Two links of a robot arm each have a small servo motor whose belt is tightened by shifting the motor. Design its carrier. 600 a year.

Datum: motor axis at mid-travel; x toward the driven pulley; z = 0 on the link's stands.
- Motor: 40 mm square flange, 30 mm pilot, two 4.5 mm holes on a 46 mm circle, to lie across x. The flange sits at z = 6, shaft down.
- It stands in a ring of 56 mm bore and 76 mm outside, centred within 0.6 mm of the datum, with a 34 mm wide gap toward +x.
- Stands with M4 threads at (56, ±26). Between them, at (56, 0), turns an eccentric 12 mm across that pushes the carrier toward −x.
- Travel ±1.5 mm.
- The belt runs below, its middle 10 mm under the stands' faces in one link and 8.5 mm in the other, up to 19 mm either side of the centreline at the stands.
- Belt load up to 80 N.

The carrier must fit a round well, pass a 34 mm gap and straddle the belt. That gives a fork: a round head, a neck and two feet.

- The head is 55 mm across the motor's screws and keeps about 0.4 mm to the ring at the end of its travel. It has a 30.2 mm pilot bore and two M4 threads at y = ±23.
- The neck is 28 mm wide, 3 mm clear on each side. The belt's 80 N acts 13 mm below mid-thickness: 1.04 N m on a 28 × 6 mm section is 6 MPa.
- The feet rest on the stands outside the belt. Their slots are 4.5 mm wide and allow ±2 mm, a little more than the eccentric's throw.
- The edge between the feet is straight at x = 50, where the eccentric bears. The fitter turns it to stretch the belt, then locks two screws.

It is milled from 6061 plate, 6 mm thick as the motor's height asks, with the pilot bored.

The model, in CadQuery:

```python
"""Motor plate. A fork: the belt passes under it between its two feet, and the eccentric bears on the edge between them."""

import math
import cadquery as cq

SMALL_PILOT_BORE = 30.2
SMALL_BOLT_R = 23
MOTOR_PLATE_T = 6
MOTOR_TRAVEL = 1.5
STAND_X, STAND_Y, ECCENTRIC_D = 56, 26, 12  # from the motor: the plate's two stands lie outside the belt, the eccentric between them pushes the plate
CLEAR = {2: 2.4, 2.5: 2.9, 3: 3.4, 4: 4.5, 5: 5.5, 6: 6.6}


def polar(r, angle):
    return r * math.cos(math.radians(angle)), r * math.sin(math.radians(angle))


def loop_bends(circles):
    """Each circle (x, y, r) with the angle at which a taut anticlockwise loop meets it, and how far the loop turns on it. r < 0: a hollow bend."""
    normals = []
    for (x, y, r), (u, v, s) in zip(circles, circles[1:] + circles[:1]):
        normals.append(math.degrees(math.atan2(v - y, u - x) - math.acos((r - s) / math.hypot(u - x, v - y))))
    turns = [(out - into) % 360 if r >= 0 else -((into - out) % 360) for (_, _, r), into, out in zip(circles, normals[-1:] + normals[:-1], normals)]
    return [(*c, into, turn) for c, into, turn in zip(circles, normals[-1:] + normals[:-1], turns)]


def outline(circles):
    """The closed wire of a taut loop round the circles."""
    wire = None
    for x, y, r, into, turn in loop_bends(circles):
        start, middle, end = [(x + dx, y + dy) for dx, dy in (polar(r, into + turn * k / 2) for k in range(3))]
        wire = wire.lineTo(*start) if wire else cq.Workplane("XY").moveTo(*start)
        wire = wire.threePointArc(middle, end)
    return wire.close()


def both_sides(circles):
    """Completes the -y half of a loop by its mirror image."""
    return circles + [(x, -y, r) for x, y, r in reversed(circles) if y]


MOTOR_PLATE_SCREWS = [(STAND_X, STAND_Y), (STAND_X, -STAND_Y)]

edge = STAND_X - ECCENTRIC_D / 2
plate = (
    outline(both_sides([(0, 0, 22), (0, -22, 5.5), (22, -22, -8), (33, -22, -8), (STAND_X - 3, -STAND_Y, 5), (STAND_X + 2, -STAND_Y, 5), (edge + 8.5, -10, -8.5)]))
    .extrude(MOTOR_PLATE_T)
    .faces(">Z")
    .workplane(origin=(0, 0, 0))
    .hole(SMALL_PILOT_BORE)
    .pushPoints([(0, SMALL_BOLT_R), (0, -SMALL_BOLT_R)])
    .hole(4)
    .pushPoints(MOTOR_PLATE_SCREWS)
    .slot2D(2 * (MOTOR_TRAVEL + 0.5) + CLEAR[4], CLEAR[4])
    .cutThruAll()
)

result = plate
```
